Design the foot joint of a drone's landing gear, between a leg and the skid that crosses under it.

The skid is a 30 mm round tube; its axis is the datum. The leg stands square to it. It is a box tube, 60 mm along the skid and 25 mm across, with 1.2 mm walls and 5 mm corners, and its cut end is 19 mm from the skid's axis. Two M4 screws come up through the skid, 16 mm to each side of the leg's middle, and end 30 mm above the axis in a nut bar of 12 x 6 x 44 mm, which is glued into the joint before the leg goes on.

A 3 g landing presses 503 N along the leg and 235 N across its thin side. Mud, wet grass and stones are normal. There are two to an aircraft, 120 a year.

The part has to match a round tube on one side and a box tube on the other, with a pocket inside. Sintered PA12 gives all of that in one piece without a mould, and it doesn't corrode.

Below, a saddle with the leg's outline sits over the top of the skid. Above it, a plug reaches 40 mm into the leg with 0.2 mm all round for glue, and its top edge is chamfered to start easily. The leg's end stands on the shoulder, so the landing load doesn't rest on the glue: 503 N on about 190 mm² of tube wall is 2.6 MPa.

The plug is hollow, with 3.6 mm walls. Its 15 x 50 mm pocket takes the nut bar. The floor is 23 mm from the skid's axis, which leaves 8 mm of plastic above the tube for the two screws to clamp.

The part in CadQuery (millimetres):

```python
"""Skid tee. A saddle on the skid, and a plug that is bonded into the leg."""

import cadquery as cq

SIDES = (1, -1)
CLEAR = {3: 3.4, 4: 4.5, 5: 5.5, 6: 6.6}
PLUG_GAP = 0.2
SKID_D = 30
LEG_W = 60
LEG_T = 25
LEG_R = 5
LEG_WALL = 1.2
LEG_START = 19
TEE_SCREW_Y = 16
TEE_FLOOR = 23

inside = 2 * (LEG_WALL + PLUG_GAP)
saddle = (
    cq.Workplane("XY", origin=(0, 0, 9.5))
    .rect(LEG_T, LEG_W)
    .extrude(LEG_START - 9.5)
    .edges("|Z")
    .fillet(LEG_R)
)
plug = (
    cq.Workplane("XY", origin=(0, 0, LEG_START))
    .rect(LEG_T - inside, LEG_W - inside)
    .extrude(40)
    .edges("|Z")
    .fillet(LEG_R - inside / 2)
    .faces(">Z")
    .edges()
    .chamfer(1)
)
pocket = (
    cq.Workplane("XY", origin=(0, 0, TEE_FLOOR))
    .rect(LEG_T - 10, LEG_W - 10)
    .extrude(40)
    .edges("|Z")
    .fillet(3)
)
skid = cq.Workplane("XZ").circle(SKID_D / 2).extrude(LEG_W / 2 + 1, both=True)
screws = (
    cq.Workplane("XY")
    .pushPoints([(0, s * TEE_SCREW_Y) for s in SIDES])
    .circle(CLEAR[4] / 2)
    .extrude(60)
)

result = saddle.union(plug).cut(pocket).cut(skid).cut(screws)
```
